- Joins the end of a thigh bar to a tilting thigh shell, on a walking aid worn over clothes.
- Datum: the tilt axis. x runs down the thigh, y across it, z away from it.
- The bar arrives along x from above: an oval 28 mm across y and 13 mm in z, centred on the axis, ending at about x = -6.
- A 5 mm pin lies on the axis. Two lugs of the shell turn on it, at y = ±19, each 3.4 mm thick. They are rounded to 5.2 mm about the pin and widen to 30 mm in x at z = -26.
- The shell tilts from -8 to +20 degrees. Ribs on it, at x = 14, z = -10.6 and x = -14, z = -14.7, must meet the underside at those limits.
- Loads: 47 N in z, 150 N sideways. Sweat and rain.
- Yearly need: 1,600.

This is a hood over bar, pin and lugs, 44 mm long, 50 wide and 18.4 high. Its underside lies about 9 mm below the pin, which brings it onto the ribs at both limits.

The bar is bonded in a seat from x = -25 to -4.4, with about 2.2 mm of wall over it. The seat widens slightly toward its mouth, as draft, and adhesive fills the gap. It ends short of the pin, so the bar isn't drilled.

Each lug has its own chamber, with about 3 mm of wall outside it and 3.5 mm inside. The pin is thus held on both sides of each lug.

Seat, hollow nose and chambers all open toward the bar, so one core forms them and no slide is needed. The 5.1 mm pin hole runs across and is drilled afterwards. Glass-filled nylon gives stiffness at these walls. The crown slopes down at 28 degrees toward the tip.

The part in FreeCAD (millimetres):

```python
"""Cuff mount."""

import FreeCAD as App
import Part
from FreeCAD import Vector
from math import radians, sin, tan

HINGE_Z = 14
GLUE_GAP = 0.15
BAR_ROWS = [
    (100, HINGE_Z, 0, 13, 7, 0),
    (135, 18, 0, 13.5, 7, 4),
    (168, 22, 3, 14.3, 7.2, 14),
    (200, 21, 12, 15, 7.5, 31),
    (230, 5, 27, 15, 7.3, 50),
    (257, -26, 44, 14.5, 7, 64),
    (283, -60, 58, 14, 6.6, 73),
    (309, -75, 65, 14, 6.5, 75),
]
CUFF_HOLE = 5.1
MOUNT_FROM, MOUNT_TO, MOUNT_W, MOUNT_H, MOUNT_CROWN, MOUNT_SEAT, MOUNT_TAPER = -25, 19, 50, 18.4, 39, -4.4, 1
NOSE_FROM, NOSE_SLOPE, NOSE_WALL = 6, 28, 2  # the mount's crown falls toward its tip
LUG_Y = 19
LUG_T = 3.4
LUG_R = 5.2


def mount_section(x, inset=0):
    less = inset + (x - MOUNT_FROM) * tan(radians(MOUNT_TAPER))
    w, h, crown = MOUNT_W / 2 - less, MOUNT_H / 2 - less, MOUNT_CROWN / 2 - less
    corners = [Vector(x, y, z) for y, z in ((w, -h), (w, h - 4.5), (crown, h), (-crown, h), (-w, h - 4.5), (-w, -h))]
    radius = 4
    edges = []
    last = corners[0]
    # the four upper corners are rounded
    for i in range(1, 5):
        corner = corners[i]
        before = (corners[i - 1] - corner).normalize()
        after = (corners[i + 1] - corner).normalize()
        half = before.getAngle(after) / 2
        start = corner + before * (radius / tan(half))
        middle = corner + (before + after).normalize() * (radius / sin(half) - radius)
        end = corner + after * (radius / tan(half))
        edges.append(Part.LineSegment(last, start).toShape())
        edges.append(Part.Arc(start, middle, end).toShape())
        last = end
    edges.append(Part.LineSegment(last, corners[5]).toShape())
    edges.append(Part.LineSegment(corners[5], corners[0]).toShape())
    return Part.Wire(edges)


NOSE = App.Placement(Vector(NOSE_FROM, 0, MOUNT_H / 2), App.Rotation(Vector(0, 1, 0), NOSE_SLOPE))


def above_nose(offset=0):
    """All that lies above the nose's slope."""
    return Part.makeBox(100, 100, 50, Vector(-50, -50, offset)).transformed(NOSE.toMatrix())


def mount_body():
    sections = [mount_section(MOUNT_FROM), mount_section(MOUNT_TO - 2), mount_section(MOUNT_TO, 1.2)]
    return Part.makeLoft(sections, True, True).cut(above_nose())


def mount_room():
    """The bar's seat, the cored nose beyond it, and a chamber on each side for a lug of the thigh shell."""
    a, b, end = BAR_ROWS[-1][3] + GLUE_GAP, BAR_ROWS[-1][4] + GLUE_GAP, MOUNT_TO - 2.2
    rooms = []
    for ends in (((MOUNT_FROM, 0.2), (MOUNT_SEAT, 0)), ((MOUNT_SEAT, -0.6), (end, -1))):
        sections = []
        for x, more in ends:
            ellipse = Part.Ellipse(Vector(x, a + more, 0), Vector(x, 0, b + more), Vector(x, 0, 0))
            sections.append(Part.Wire([ellipse.toShape()]))
        rooms.append(Part.makeLoft(sections, True, True))
    for way in (1, -1):
        sections = []
        for x, more in ((MOUNT_FROM, 0.4), (end, 0)):
            near, far, top, low = LUG_Y - LUG_T / 2 - 0.2 - more, LUG_Y + LUG_T / 2 + 0.7 + more, LUG_R + 0.7 + more, -MOUNT_H / 2 - 1
            corners = [(near - 5.5 - 2 * more, low), (far, low), (far, top - 1.2), (far - 1.2, top), (near - 4 - 2 * more, top), (near, 2 - more), (near, -3.6 + more), (near - 5 - 2 * more, -7.4 + more)]
            points = [Vector(x, way * y, z) for y, z in corners]
            sections.append(Part.makePolygon(points + [points[0]]))
        rooms.append(Part.makeLoft(sections, True, True))
    return rooms[0].multiFuse(rooms[1:]).cut(above_nose(-NOSE_WALL))


mount = mount_body().cut(mount_room())
hole = Part.makeCylinder(CUFF_HOLE / 2, MOUNT_W + 10, Vector(0, -MOUNT_W / 2 - 5, 0), Vector(0, 1, 0))

result = mount.cut(hole)
Part.show(result)
```
